The back of a heated manikin has a round hand hole for reaching the electronics. Design its lid, which is also part of the measured skin. The makers need two a year.

Heights are from the flat seat round the hole.
- The hole is 122 mm across. The seat lies in a round pocket of 150.8 mm, with eight M4 threads on a 136 mm circle.
- The surrounding skin is curved. Over the seat it stands about 17 mm high at the middle, about 9 mm at the left and right edges, about 18 mm at the top edge and about 12 mm at the bottom edge. The lid must continue it, with nothing proud, because garments slide over it.
- A 10 W heater sheet, 118 mm across and 1.5 mm thick, is bonded inside.
- The skin runs at up to 37 °C and should be even within 3 K.
- A hand may lean on it with 300 N.
- Used in air and in vacuum, where it must not seal the body.

To spread the heat and follow a double curve, I cast the lid in A356 in a sand mould, which suits two a year. The seat, rim and screw holes are machined, and the outside is painted.

It is 150 mm across, so a 0.4 mm gap runs round it in the pocket. No gasket is fitted, but the gap ends at the seat, where eight screws clamp two flat machined faces together. With no passage across the seat, the lid could hold air in the body when the chamber is pumped down. So two grooves, 4 mm wide and 1 mm deep, are milled across the lid's seat from the hollow to the rim, at the top and the bottom, each midway between two screws. One straight pass cuts both. Behind the curved face the middle is hollowed to a 5 mm wall, about 124 mm across at the seat, where the 118 mm heater fits. The hollow is drafted so that the pattern draws.

What remains is a thick ring that takes the screws. Each has a 4.5 mm hole with 4 mm of metal under its head and an 8 mm counterbore above. The 4 mm heads then lie below the skin, even at the low sides. The outer edge is broken by 0.5 mm so that it does not catch fabric.

CAD program (build123d, mm):

```python
"""Port cover, placed as in the manikin's chest: its flat seat is at y = 90, centred on x = 0, z = 180; y points outward and z up."""

import math
from bisect import bisect
from functools import cache
from itertools import accumulate
from build123d import *

NECK_RISE = 386  # chest's underside to its neck face
CROWN = 228  # the head's neck face to its top
HIP_SLOPE, HIP_LEAN = 48, 20  # the hip band falls toward the crotch, and leans forward; a rising leg swings inward, so the legs are raised one after the other
KNEE_DROP = 343
HIP_D = 184
KNEE_D = 80
WRIST = Vector(116, 0, -408)  # from the arm's shoulder face
X = Vector(1, 0, 0)
Y = Vector(0, 1, 0)
HIP_UP = X.rotate(Axis.Y, -HIP_SLOPE)
WALL = 5
DRAFT = 2  # degrees, from the parting at y = 0 of each link


def level(z, x0, x1, front, back, full):
    """A level section from x0 to x1, reaching front and back from the parting. full: 2 an ellipse, 3 squarer."""
    return (x0, z, x1, z, front, back, full, 0)


def centred(z, half, front, back, full):
    return level(z, -half, half, front, back, full)


HEAD_ROWS = [centred(*row) for row in (
    (0, 51, 51, 51, 2), (6, 51, 54, 52, 2), (10, 51, 67, 53, 1.85), (16, 52, 78, 54, 1.8), (28, 54, 83, 56, 1.85), (52, 61, 85, 63, 2.1),
    (76, 66, 85, 74, 2.3), (105, 69, 86, 87, 2.4), (135, 70, 88, 94, 2.4), (165, 69, 85, 93, 2.3), (182, 66, 79, 86, 2.2), (195, 60, 71, 77, 2.1),
    (213, 44, 52, 56, 2), (224, 26, 30, 32, 2), (CROWN, 13, 14, 14, 2))]
FACE = {  # x, z, half width, half height, rise; those off the middle stand on both sides
    "nose bridge": (0, 114, 7, 18, 6), "nose ridge": (0, 95, 8, 14, 12), "nose tip": (0, 81, 9, 8, 14), "nostril wing": (13, 77, 7, 6, 8),
    "eye socket": (26, 121, 16, 10, -10), "eyelid": (30, 118, 11, 5, 7), "brow": (26, 135, 22, 6, 3), "cheekbone": (41, 96, 16, 14, 4),
    "muzzle": (0, 55, 22, 16, 4), "upper lip": (0, 53, 15, 4, 4), "mouth": (0, 48, 18, 3, -4), "lower lip": (0, 43, 13, 4, 5),
    "chin fold": (0, 34, 15, 4, -2), "chin": (0, 22, 16, 9, 4)}
FACE_HOLLOWS = [FACE[name] for name in ("eye socket", "cheekbone", "muzzle", "chin")]  # what the wall's inside follows
SKULL_ROWS = [HEAD_ROWS[0], centred(9, 51, 58, 53, 1.9), centred(18, 52, 74, 54, 1.85), *HEAD_ROWS[4:]]  # the wall is thicker under the chin
EAR_ROWS = [(72, 58, 4, 4), (80, 61, 9, 8), (91, 63, 11, 11), (103, 65, 13, 14), (114, 66, 14, 14), (122, 66, 12, 11), (127, 65, 8, 6)]  # z, x, half width, half depth
CHEST_ROWS = [centred(*row) for row in (
    (0, 141, 104, 100, 2.5), (64, 145, 107, 100, 2.5), (134, 149, 112, 104, 2.5), (204, 153, 116, 108, 2.6), (254, 156, 113, 108, 2.6),
    (276, 159, 109, 106, 2.6), (295, 165, 103, 103, 2.6), (324, 172, 91, 96, 2.6), (349, 171, 76, 84, 2.6), (364, 165, 65, 73, 2.6),
    (372, 157, 60, 66, 2.5), (378, 133, 57, 61, 2.3), (383, 95, 55, 57, 2.1), (NECK_RISE, 55, 53, 53, 2))]
PELVIS_ROWS = [centred(*row) for row in (
    (-234, 34, 5, 30, 2.4), (-229, 56, 16, 48, 2.4), (-222, 78, 29, 66, 2.4), (-212, 100, 46, 81, 2.4), (-197, 122, 65, 95, 2.4), (-177, 138, 82, 105, 2.4),
    (-152, 147, 95, 111, 2.4), (-127, 148, 99, 114, 2.4), (-107, 147, 98, 114, 2.4), (-88, 145, 98, 112, 2.4), (-40, 143, 102, 105, 2.45), (0, 141, 104, 100, 2.5))]
ARM_ROWS = [
    (0, -48, 0, 48, 48, 48, 2, 0), (4, -54, 19, 45, 47, 47, 2, 0), (9, -61, 43, 23, 45, 45, 2, 0), (16, -72, 66, -8, 43, 43, 2, 0), (27, -92, 86, -48, 42, 42, 2, 0),
    (44, -128, 108, -98, 40, 40, 2, 0), (61, -168, 127, -145, 38, 38, 2, 0), (75, -200, 143, -185, 36, 36, 2, 0), (82, -220, 149, -214, 35, 35, 2, 0),
    level(-248, 84, 151, 35, 35, 2), level(-298, 84, 151, 35, 35, 2), level(-350, 85, 149, 32, 32, 2), level(WRIST.Z, 88, 144, 28, 28, 2)]
HIP_END = HIP_UP * (HIP_D / 2)
LUG_R = KNEE_D / 2


def lug_rows(z, way, x0, x1, narrowing):
    """Sections that close a knee lug as a barrel about the knee's axis at z; x0 and x1 draw in by narrowing."""
    turns = [math.radians(a) for a in (20, 40, 55, 70, 82)]
    return [level(z + way * LUG_R * math.sin(t), x0 + narrowing[0] * (1 - math.cos(t)), x1 - narrowing[1] * (1 - math.cos(t)), *[LUG_R * math.cos(t) + 1] * 2, 3.2) for t in turns]


THIGH_ROWS = [
    (-HIP_END.X, -HIP_END.Z, HIP_END.X, HIP_END.Z, HIP_D / 2, HIP_D / 2, 2, HIP_LEAN), (-57, -74, 74, 55, 90, 90, 2, 17), (-54, -82, 81, 28, 87, 87, 2, 11),
    (-52, -94, 83, -15, 84, 83, 2.05, 5), (-50, -115, 83, -68, 80, 78, 2.1, 1), (-47, -150, 80, -132, 74, 72, 2.1, 0), level(-200, -43, 75, 66, 63, 2.2),
    level(-250, -40, 71, 57, 52, 2.4), level(-295, -37, 68, 47, 42, 2.8), level(-KNEE_DROP, -35, 64, 42, 41, 3.2), *lug_rows(-KNEE_DROP, -1, -35, 64, (10, 10))]
SHIN_ROWS = [level(*row) for row in (
    (-437, -28, 27, 30, 31, 2.2), (-434, -36, 35, 39, 40, 2.2), (-427, -39, 39, 42, 44, 2.2), (-410, -38, 38, 41, 43, 2.2), (-385, -36, 35, 37, 39, 2.1), (-355, -34, 33, 35, 36, 2),
    (-300, -36, 40, 38, 41, 2), (-240, -38, 49, 42, 50, 2.1), (-180, -39, 55, 45, 58, 2.2), (-125, -41, 57, 46, 58, 2.3), (-80, -41, 56, 45, 49, 2.5),
    (-42, -42, 56, 43, 40, 2.9), (0, -42, 56, 41, 41, 3.2))] + lug_rows(0, 1, -42, 56, (5, 5))


def evened(rows, step):
    """Sections at even steps, on curves that pass through the given ones and never overshoot them."""
    gaps = [max(math.dist(a[:2], b[:2]), math.dist(a[2:4], b[2:4]), math.hypot(a[1] - b[1], a[4] - b[4]), math.hypot(a[1] - b[1], a[5] - b[5])) for a, b in zip(rows, rows[1:])]
    rates = [[(v - u) / h for u, v in zip(a, b)] for a, b, h in zip(rows, rows[1:], gaps)]
    slopes = [rates[0], *([2 * p * q / (p + q) if p * q > 0 else 0 for p, q in zip(a, b)] for a, b in zip(rates, rates[1:])), rates[-1]]
    run, count, out = [0, *accumulate(gaps)], round(sum(gaps) / step), []
    for s in (run[-1] * i / count for i in range(count + 1)):
        k = min(bisect(run, s), len(gaps)) - 1
        t, h = (s - run[k]) / gaps[k], gaps[k]
        out.append([(1 + 2 * t) * (1 - t) ** 2 * a + t * (1 - t) ** 2 * h * p + t * t * (3 - 2 * t) * b + t * t * (t - 1) * h * q for a, b, p, q in zip(rows[k], rows[k + 1], slopes[k], slopes[k + 1])])
    return out


def half_section(row, side, count):
    """Points at even steps round the front (side -1) or the back (1) of a section; the flanks lean in by the draft."""
    x0, z0, x1, z1, front, back, full, lean = row
    middle, across = Vector(x0 + x1, 0, z0 + z1) / 2, Vector(x1 - x0, 0, z1 - z0) / 2
    depth = front if side < 0 else back
    deep = (Y * math.cos(math.radians(lean)) + across.normalized().cross(-Y) * math.sin(math.radians(lean))) * side
    half, fine = across.length, []
    for t in (math.pi * (1 - math.cos(k * math.pi / 160)) / 2 for k in range(161)):
        rise = depth * max(math.sin(t) - 1e-12, 0) ** (2 / full)
        fine.append((-(half - rise * math.tan(math.radians(DRAFT))) * math.copysign(abs(math.cos(t)) ** (2 / full), math.cos(t)), rise))
    run, points = [0, *accumulate(math.dist(a, b) for a, b in zip(fine, fine[1:]))], []
    for s in (run[-1] * k / count for k in range(count + 1)):
        i = min(bisect(run, s), 160) - 1
        u, v = (a + (b - a) * (s - run[i]) / (run[i + 1] - run[i]) for a, b in zip(fine[i], fine[i + 1]))
        points.append(middle + across * (u / half) + deep * v)
    ways = [(across.normalized() * math.tan(math.radians(DRAFT)) + deep * way) * (run[-1] / count) for way in (1, -1)]
    return points, ways


def lofted(fronts, backs):
    halves = [[Edge.make_spline(points, ways, parameters=list(range(len(points))), scale=False) for points, ways in pair] for pair in zip(fronts, backs)]
    return Solid.make_loft([Wire(pair) for pair in halves])


def inset(rows, wall):
    """The same sections, one wall further in."""
    out = []
    for before, row, after in zip(rows[:1] + rows, rows, rows[1:] + rows[-1:]):
        ends = [Vector(r[k], 0, r[k + 1]) for r in (before, row, after) for k in (0, 2)]
        across = (ends[3] - ends[2]).normalized()
        along = across.cross(Y)
        runs = [ends[4] - ends[0], ends[5] - ends[1]]
        advance = (runs[0] + runs[1]).dot(along) / 2
        moves = [Y.cross(run).normalized() * (wall * way * math.copysign(1, advance)) for run, way in zip(runs, (1, -1))]
        a, b, shift = ends[2] + moves[0], ends[3] + moves[1], (moves[0] + moves[1]).dot(along) / 2
        slopes = [(after[k] - before[k]) / advance for k in (4, 5)]
        out.append((a.X, a.Z, b.X, b.Z, *(max(row[k] - wall * math.hypot(1, s) + s * shift, 3) for k, s in zip((4, 5), slopes)), *row[6:]))
    return out


def relief(point, features):
    """How far the face stands out from the bare skull."""
    return sum(rise * math.exp(-((point.X - at) / wide) ** 2 - ((point.Z - z) / high) ** 2) for x, z, wide, high, rise in features for at in {x, -x}) * min(abs(point.Y) / 30, 1)


def surface(rows, features=(), count=14):
    fronts = [([p - Y * relief(p, features) for p in points], ways) for points, ways in (half_section(row, -1, count) for row in rows)]
    return lofted(fronts, [half_section(row, 1, 14) for row in rows])


ROWS = {"head": (HEAD_ROWS, 3), "chest": (CHEST_ROWS, 10), "pelvis": (PELVIS_ROWS, 10), "arm": (ARM_ROWS, 10), "thigh": (THIGH_ROWS, 10), "shin": (SHIN_ROWS, 7)}


@cache
def skin(link):
    """The link's outside, solid."""
    if link != "head":
        return surface(evened(*ROWS[link]))
    turns = [2 * math.pi * k / 12 for k in range(12)]
    ear = Solid.make_loft([Wire([Edge.make_spline([Vector(x - wide * math.cos(t), deep * math.sin(t), z) for t in turns], periodic=True, parameters=list(range(13)))]) for z, x, wide, deep in EAR_ROWS])
    return surface(evened(*ROWS[link])[::-1], FACE.values(), 48).fuse(ear, ear.mirror(Plane.YZ))


@cache
def lining_rows(link, wall=WALL):
    return inset(evened(SKULL_ROWS, 7) if link == "head" else evened(*ROWS[link]), wall)


@cache
def lining(link, wall=WALL):
    """The room that a plain wall leaves inside the link."""
    return surface(lining_rows(link, wall), FACE_HOLLOWS, 24) if link == "head" else surface(lining_rows(link, wall))


EDGE = 0.5  # lead-in chamfers and broken edges
M4_CLEAR = 4.5
M4_SINK = 8


def screw_circle(diameter, count):
    """Places of screws, evenly about the x axis."""
    return [(diameter / 2 * math.cos(a), diameter / 2 * math.sin(a)) for a in (2 * math.pi * (k + 0.5) / count for k in range(count))]


PORT_D, PORT_OPEN, PORT_PCD, PORT_Z, PORT_SEAT, PORT_GRIP = 150, 122, 136, 180, 90, 4
VENT_WIDE, VENT_DEEP = 4, 1  # grooves across the seat, which let air out of the body in vacuum
TAPER = math.tan(math.radians(DRAFT))


def boss(x, z, diameter, y, ahead, behind):
    """A drafted boss along y that is narrowest at y."""
    r, land = diameter / 2, 2.5
    profile = [(0, -ahead), (r + TAPER * max(ahead - land, 0), -ahead), *([(r, -land)] if ahead > land else []), *([(r, land)] if behind > land else []), (r + TAPER * max(behind - land, 0), behind), (0, behind)]
    return Solid.revolve(Face(Wire.make_polygon([(x + u, y + v, z) for u, v in profile])), 360, Axis((x, y, z), Y))


def bores(plane, places, diameter, depth):
    """Round holes from a face inward."""
    return [Solid.make_cylinder(diameter / 2, depth, Plane(plane.from_local_coords((*place, 0)), plane.x_dir, -plane.z_dir)) for place in places]


PORT_PLANE = Plane((0, PORT_SEAT, PORT_Z), X, -Y)


@cache
def port_hollow():
    return lining("chest") & boss(0, PORT_Z, PORT_OPEN, PORT_SEAT + 30, 40, 0)


with BuildPart() as cover:
    add(bores(PORT_PLANE, [(0, 0)], PORT_D, 40))
    add(skin("chest"), mode=Mode.INTERSECT)
    chamfer(cover.faces().sort_by(Axis.Y)[-1].edges(), EDGE)
    add(port_hollow(), mode=Mode.SUBTRACT)
    add(bores(PORT_PLANE, screw_circle(PORT_PCD, 8), M4_CLEAR, PORT_GRIP), mode=Mode.SUBTRACT)
    add(bores(PORT_PLANE.offset(-PORT_GRIP), screw_circle(PORT_PCD, 8), M4_SINK, 30), mode=Mode.SUBTRACT)
    with Locations(PORT_PLANE):  # one pass from top to bottom cuts both grooves, midway between screws
        Box(VENT_WIDE, PORT_D + 2, 2 * VENT_DEEP, mode=Mode.SUBTRACT)

result = cover.part
```
